Under each front side arm of a spraying drone hangs a bar with two nozzles. One straight member must connect the bar to the arm. 20,000 a year.

Measured down from the arm's axis:

- Upper socket: 25.1 mm bore, from 56 mm up to a shoulder at 26 mm. An M4 screw enters from the side at 46 mm.
- Lower socket, in the plastic bar: 25.05 mm at the floor, mouth at 228 mm, floor at 259.8 mm with a 0.5 mm corner radius. A 2.9 mm tapping screw enters at 233 mm, on the same side as the upper one.
- Both joints are also bonded.
- People grab the bar when folding the arm: allow 50 N sideways at the bar.
- It hangs in chemical mist and is knocked by crop and van doors.
- Keep it light, since it flies.

The sockets call for a round 25 mm member, and weight calls for a tube. The pull of 50 N acts about 203 mm below the upper socket's mouth, which makes 10 N m. A 1 mm wall has a section modulus of 435 mm³, so the stress is 10,200 / 435 = 23 MPa.

Strength is therefore no issue, but dents are. I choose 7075-T6, whose yield of about 500 MPa helps a 1 mm wall survive knocks, and anodise it against the mist.

The tube is cut to 233.3 mm. Its top meets the shoulder at 26 mm. Its lower end stops at 259.3 mm, 0.5 mm above the socket's floor, so that its square edge does not ride on the corner radius.

Two holes go through one wall only, in line: 4.2 mm for the M4 screw and 2.3 mm for the tapping screw to cut its thread. They keep the bar aligned with the arm while the adhesive sets. Sawing and a drill jig are all it needs.

CAD program (CadQuery, mm):

```python
"""Front drop tube."""

import cadquery as cq

FRONT_DROP = 238
ROOT_R = 0.5
DROP_D = 25
DROP_TOP = -26
DROP_SOCKET = -56
BAR_DEEP = 24
BAR_WALL = 2.2
BAR_SOCKET = 10
DROP_SCREW = 10


def plain_tube(d, wall, z0, z1):
    return cq.Workplane("XY", origin=(0, 0, z0)).circle(d / 2).circle(d / 2 - wall).extrude(z1 - z0)


def drop_ends(drop):
    return -drop - BAR_DEEP + BAR_WALL + ROOT_R, DROP_TOP


def drop_holes(drop):
    return [(DROP_SOCKET + DROP_SCREW, 4.2), (-drop + BAR_SOCKET / 2, 2.3)]


drop = FRONT_DROP

tube = plain_tube(DROP_D, 1, *drop_ends(drop))
for z, d in drop_holes(drop):
    tube = tube.cut(cq.Workplane("XZ", origin=(0, 0, z)).circle(d / 2).extrude(-DROP_D))

result = tube
```
